Each corner guard of a small camera quadcopter (400 a year) carries a motor and rings its 101.6 mm propeller, which seats 17.5 mm above the motor's mounting face and rises 7.3 mm from there. From the rotor axis at the lower plate's upper face, +x toward the craft's centre, 4.5 mm hexagon pillars 25 mm tall, sunk 0.5 mm into the plate, stand at (58.2, ±31.8) and (26.4, ±63.6), each shared with the next guard, a copy turned 90°; a 4 mm deck, screwed to the pillars, which end 0.5 mm under it, covers the rim at 25 mm height from 28.7° to 67.5° either side of +x, and stays outside 57.7 mm radius between. The 23 mm motor base has M2 hole pairs on 12 and 16 mm circles, at 45° to its three 1.5 mm leads, which run inward; loads are 4 N of thrust, 100 N knocks on the outer rim, and 70 °C in parked cars.

Four hundred a year do not pay for a mould with this many undercuts, so the duct is printed upright in ABS, its layers running round the ring. The bore is 105 mm, with a 4.5 mm inlet radius and an outlet widening to 111 mm. At 29 mm high, the rim stands about 1 mm above the blades. Skins of 0.9 mm enclose hollows that save about 21 g.

Where the deck lies, the lip is notched down to 25 mm. On one side a fork, on the other a tongue, share the outer pillar in three levels of 8.3 mm; the inner lugs lap at 4 mm each.

The motor sits on a 3 mm floor in a 23.3 mm pilot, with slots that take both hole pairs. Three spokes are thin and 9.5 mm deep; the fourth is an 11.5 mm wide arch over the leads, open below.

CAD program (build123d, mm):

```python
"""Duct."""

import math
from build123d import *

UP = (Align.CENTER, Align.CENTER, Align.MIN)
DOWN = (Align.CENTER, Align.CENTER, Align.MAX)


def polar(radius, angle, *z):
    return (radius * math.cos(math.radians(angle)), radius * math.sin(math.radians(angle)), *z)


ROTOR_R = 90  # centre to each rotor
OUTER_R = 90  # centre to the outer pillars
INNER_R = 45  # centre to the inner pillars
M2_CLEAR = 2.4
WALL = 1.3  # two beads
SKIN = 0.9  # two narrow beads
LEAD_IN = 0.5
PILLAR_L = 25
DECK_T = 4
DUCT_H = PILLAR_L + DECK_T
BORE_R = 52.5
OUTLET_R = 55.5
SKIN_R = 57.3
LIP_R = 61
INLET_ROUND = 4.5
LIP_ROUND = 3.5
THROAT_Z = 21  # the bore widens below this
LIP_FOOT_Z = 17  # where the lip runs out into the skin
CELL_Z, CELL_RIB = 4, 2  # the ring is hollow above this height, but for ribs of so many degrees either side of the thin spokes and the outer pillars, and four times that beside the thick spoke
SPOKE_W, SPOKE_FOOT, SPOKE_H = 3.4, 1.8, 9.5
SPOKE_BLEND = 4
CHANNEL_W = 11.5  # the thick spoke, an arch over the motor leads
CHANNEL_BORE, CHANNEL_H = 8.6, 8
CUP_D, CUP_BORE, CUP_H, CUP_FLOOR = 29.5, 25.4, 8.5, 3
CUP_TAPER, CUP_ROUND = 2, 1.2
CUP_VENT_W, CUP_VENT_H, CUP_VENT_Z = 3.6, 2, 5
CUP_HOLE = 4.4  # under the shaft's end
CUP_PILOT, CUP_PILOT_H = 23.3, 3.7  # centres the motor's base
CUP_AIR_D, CUP_AIR_R = 3.6, 8.5  # under the base's windows
LUG_R, LUG_ROOT, LUG_BLEND, LUG_EDGE = 5.5, 20, 14, 1.2
LUG_H = PILLAR_L / 3  # fork, tongue, fork
LUG_PLAY = 0.33  # one layer over the tongue, for the two faces that are printed on supports; the screw closes what they leave
INNER_LUG_R, INNER_LUG_H = 4, 4
PILLAR_POCKET = 4.7  # across flats; as printed it is a push fit
OUTER_ANGLE = math.degrees(math.atan2(OUTER_R / math.sqrt(2), ROTOR_R - OUTER_R / math.sqrt(2)))
INNER_ANGLE = math.degrees(math.atan2(INNER_R / math.sqrt(2), ROTOR_R - INNER_R / math.sqrt(2)))
MOTOR_LEADS_W = 5.5
MOTOR_HOLES = (12, 16)  # standard M2 pairs


def sector(radius, start, end):
    with BuildSketch(mode=Mode.PRIVATE) as fan:
        with BuildLine():
            CenterArc((0, 0), radius, start, end - start)
            Polyline(polar(radius, start), (0, 0), polar(radius, end))
        make_face()
    return fan.sketch


def lead_in(d):
    """The chamfer at the mouth of a bore that opens upward."""
    with BuildPart(mode=Mode.PRIVATE) as mouth:
        Cone(d / 2, d / 2 + LEAD_IN, LEAD_IN, align=DOWN)
    return mouth.part


def duct_section():
    """The ring's wall, as radius and height: a round inlet, a throat and a widening outlet."""
    with BuildSketch(mode=Mode.PRIVATE) as wall:
        with BuildLine():
            Polyline((BORE_R + INLET_ROUND, DUCT_H), (SKIN_R, DUCT_H), (SKIN_R, 0), (OUTLET_R, 0))
            TangentArc((BORE_R, THROAT_Z), (OUTLET_R, 0), tangent=(0, -1))
            Line((BORE_R, THROAT_Z), (BORE_R, DUCT_H - INLET_ROUND))
            RadiusArc((BORE_R, DUCT_H - INLET_ROUND), (BORE_R + INLET_ROUND, DUCT_H), INLET_ROUND)
        make_face()
    return wall.sketch


def lip_section():
    with BuildSketch(mode=Mode.PRIVATE) as lip:
        with BuildLine():
            crown = CenterArc((LIP_R - LIP_ROUND, DUCT_H - LIP_ROUND), LIP_ROUND, 90, -128)
            TangentArc(crown @ 1, (SKIN_R, LIP_FOOT_Z), tangent=crown % 1)
            Polyline((SKIN_R, LIP_FOOT_Z), (SKIN_R, DUCT_H), crown @ 0)
        make_face()
    return lip.sketch


def cell_section(lip):
    """The hollow in the ring, under a gable that prints without supports."""
    inner, outer = BORE_R + SKIN, SKIN_R - SKIN
    with BuildSketch(mode=Mode.PRIVATE) as cell:
        with BuildLine():
            floor = TangentArc((inner, THROAT_Z), (outer - 1, CELL_Z), tangent=(0, -1))
            if lip:
                wide, eaves = LIP_R - WALL, DUCT_H - LIP_ROUND - 0.3
                Polyline(floor @ 1, (outer, CELL_Z), (outer, LIP_FOOT_Z + 2.3), (wide, eaves - 1), (wide, eaves), ((inner + wide) / 2, DUCT_H - 1), (inner, eaves), floor @ 0)
            else:
                eaves = PILLAR_L - 1 - (outer - inner) / 2
                Polyline(floor @ 1, (outer, CELL_Z), (outer, eaves), ((inner + outer) / 2, PILLAR_L - 1), (inner, eaves), floor @ 0)
        make_face()
    return cell.sketch


def spoke_section(width, foot, height):
    with BuildSketch(mode=Mode.PRIVATE) as section:
        with BuildLine():
            shoulder = height - min(width / 2, 0.7 * height)
            Polyline((-width / 2, shoulder), (-foot / 2, 0), (foot / 2, 0), (width / 2, shoulder))
            ThreePointArc((width / 2, shoulder), (0, height), (-width / 2, shoulder))
        make_face()
    return section.sketch


def spoke(width, foot):
    """A spoke along +x that flares into the cup and into the ring."""
    start, end = CUP_BORE / 2 - 1, OUTLET_R + 0.6
    flare = [(k / 3, SPOKE_BLEND * (k / 3) ** 2.5) for k in range(4)]
    with BuildPart(mode=Mode.PRIVATE) as arm:
        extrude(Plane.YZ.offset(start + 2 * SPOKE_BLEND) * spoke_section(width, foot, SPOKE_H), end - start - 4 * SPOKE_BLEND)
        loft([Plane.YZ.offset(start + 2 * SPOKE_BLEND * (1 - t)) * spoke_section(width + 1.6 * more, foot + more, SPOKE_H - 1.6 * t * t) for t, more in flare])
        loft([Plane.YZ.offset(end - 2 * SPOKE_BLEND * (1 - t)) * spoke_section(width + 2 * more, foot + 1.5 * more, SPOKE_H + more) for t, more in flare])
    return arm.part


def pillar_seat(side, reach):
    """A pillar's place in the duct's frame; y points out along its arm."""
    return Location(Vector(ROTOR_R, 0) + Vector(polar(reach, side * 135)), side * 135 - 90)


def outer_lug(side, height):
    """An eye on a web that runs out into the ring."""
    with BuildPart(mode=Mode.PRIVATE) as lug:
        with BuildSketch() as web:
            Circle(OUTLET_R + 0.5)
            with Locations(pillar_seat(side, OUTER_R)):
                Circle(LUG_R)
                with Locations((-side * LUG_ROOT, 0)):
                    Rectangle(2 * LUG_ROOT, 2 * LUG_R)
            fillet(web.vertices().filter_by(lambda v: side * v.Y > 0).sort_by(Axis.X)[0], LUG_BLEND)
        extrude(amount=height)
        fillet(lug.faces().filter_by(Axis.Z).edges(), LUG_EDGE)
    return lug.part


thin, thick = spoke(SPOKE_W, SPOKE_FOOT), spoke(CHANNEL_W, CHANNEL_W - 0.5)
with BuildPart() as duct:
    # lugs on the outer pillars: a fork on one side takes the next duct's tongue
    for side, levels in ((-1, (0, 2)), (1, (1,))):
        for level in levels:
            with Locations((0, 0, level * LUG_H)):
                add(outer_lug(side, LUG_H - LUG_PLAY * (side > 0)))
    # lapped lugs on the inner pillars
    for side, foot in ((-1, 0), (1, INNER_LUG_H)):
        with BuildSketch(Plane.XY.offset(foot)):
            with Locations(pillar_seat(side, INNER_R)):
                Circle(INNER_LUG_R)
                with Locations((-side * LUG_ROOT / 2, 0)):
                    Rectangle(LUG_ROOT, 2 * INNER_LUG_R)
        extrude(amount=INNER_LUG_H)
    with Locations(pillar_seat(1, INNER_R)):  # the upper one stands on the plate with a heel, and its sleeve reaches the deck
        with Locations((-INNER_LUG_R - LUG_PLAY, 0)):
            Box(LUG_ROOT / 2, 2 * INNER_LUG_R, 2 * INNER_LUG_H, align=(Align.MAX, Align.CENTER, Align.MIN))
        with Locations((0, 0, INNER_LUG_H)):
            Cylinder(INNER_LUG_R, PILLAR_L - INNER_LUG_H, align=UP)
    Cylinder(OUTLET_R + 1, DUCT_H, align=UP, mode=Mode.SUBTRACT)
    # the ring, and the lip that stands out from it where no deck lies
    revolve(Plane.XZ * duct_section(), Axis.Z)
    revolve(Plane.XZ.rotated((0, 0, OUTER_ANGLE)) * lip_section(), Axis.Z, 360 - 2 * OUTER_ANGLE)
    # spokes and motor cup
    add([thick, *(thin.rotate(Axis.Z, angle) for angle in (90, 180, 270))])
    with BuildSketch(Plane.XZ) as cup:
        with BuildLine():
            Polyline((CUP_D / 2, CUP_H - 2), (CUP_D / 2, CUP_H), (0, CUP_H), (0, 0), (CUP_D / 2 - CUP_TAPER, 0))
            TangentArc((CUP_D / 2, CUP_H - 2), (CUP_D / 2 - CUP_TAPER, 0), tangent=(0, -1))
        make_face()
        fillet(cup.vertices().group_by(Axis.Y)[-1].sort_by(Axis.X)[-1], CUP_ROUND)
    revolve(axis=Axis.Z)
    with Locations((0, 0, CUP_FLOOR)):
        Cylinder(CUP_PILOT / 2, DUCT_H, align=UP, mode=Mode.SUBTRACT)
        with Locations((0, 0, CUP_PILOT_H)):
            Cylinder(CUP_BORE / 2, DUCT_H, align=UP, mode=Mode.SUBTRACT)
            add(lead_in(CUP_PILOT), mode=Mode.SUBTRACT)
    with BuildSketch():
        Circle(CUP_HOLE / 2)
        with PolarLocations(CUP_AIR_R, 3, 90, 270):
            Circle(CUP_AIR_D / 2)
        with PolarLocations(sum(MOTOR_HOLES) / 4, 4, 45):  # slots for both M2 hole pairs
            SlotCenterToCenter((MOTOR_HOLES[1] - MOTOR_HOLES[0]) / 2, M2_CLEAR)
    extrude(amount=CUP_FLOOR, mode=Mode.SUBTRACT)
    for angle in (45, 135):
        with BuildSketch(Plane.YZ.rotated((0, 0, angle))):
            with Locations((0, CUP_VENT_Z)):
                SlotOverall(CUP_VENT_W, CUP_VENT_H)
        extrude(amount=CUP_D / 2 + 1, both=True, mode=Mode.SUBTRACT)
    # channel for the motor leads, open below
    with BuildSketch(Plane.YZ.offset(CUP_PILOT / 2 - 1)):
        SlotOverall(2 * CUP_H - 4, MOTOR_LEADS_W + 1.5, rotation=90)
    extrude(amount=CUP_D / 2, mode=Mode.SUBTRACT)
    with BuildSketch(Plane.YZ.offset(CUP_D / 2)):
        SlotOverall(2 * CHANNEL_H, CHANNEL_BORE, rotation=90)
    extrude(amount=SKIN_R - CUP_D / 2 + 1, mode=Mode.SUBTRACT)
    # cells in the ring
    for start, end, lip in ((4 * CELL_RIB, OUTER_ANGLE - CELL_RIB, False), (OUTER_ANGLE + CELL_RIB, 90 - CELL_RIB, True), (90 + CELL_RIB, 180 - CELL_RIB, True)):
        for first in (start, -end):
            revolve(Plane.XZ.rotated((0, 0, first)) * cell_section(lip), Axis.Z, end - start, mode=Mode.SUBTRACT)
    # notches in the lip for the deck's arms
    for start in (INNER_ANGLE, -OUTER_ANGLE):
        extrude(Plane.XY.offset(PILLAR_L) * sector(LIP_R + 1, start, start + OUTER_ANGLE - INNER_ANGLE), DECK_T, mode=Mode.SUBTRACT)
    with BuildSketch():
        with Locations(*[pillar_seat(side, reach) for side in (-1, 1) for reach in (INNER_R, OUTER_R)]):
            RegularPolygon(PILLAR_POCKET / 2, 6, major_radius=False)
    extrude(amount=PILLAR_L, mode=Mode.SUBTRACT)
    # the pillars enter each eye from below
    for side, reach, foot in ((-1, OUTER_R, 0), (1, OUTER_R, LUG_H), (-1, OUTER_R, 2 * LUG_H), (-1, INNER_R, 0), (1, INNER_R, INNER_LUG_H)):
        with Locations(pillar_seat(side, reach) * Pos(0, 0, foot) * Rot(180, 0, 0)):
            add(lead_in(PILLAR_POCKET + 0.3), mode=Mode.SUBTRACT)

result = duct.part
```
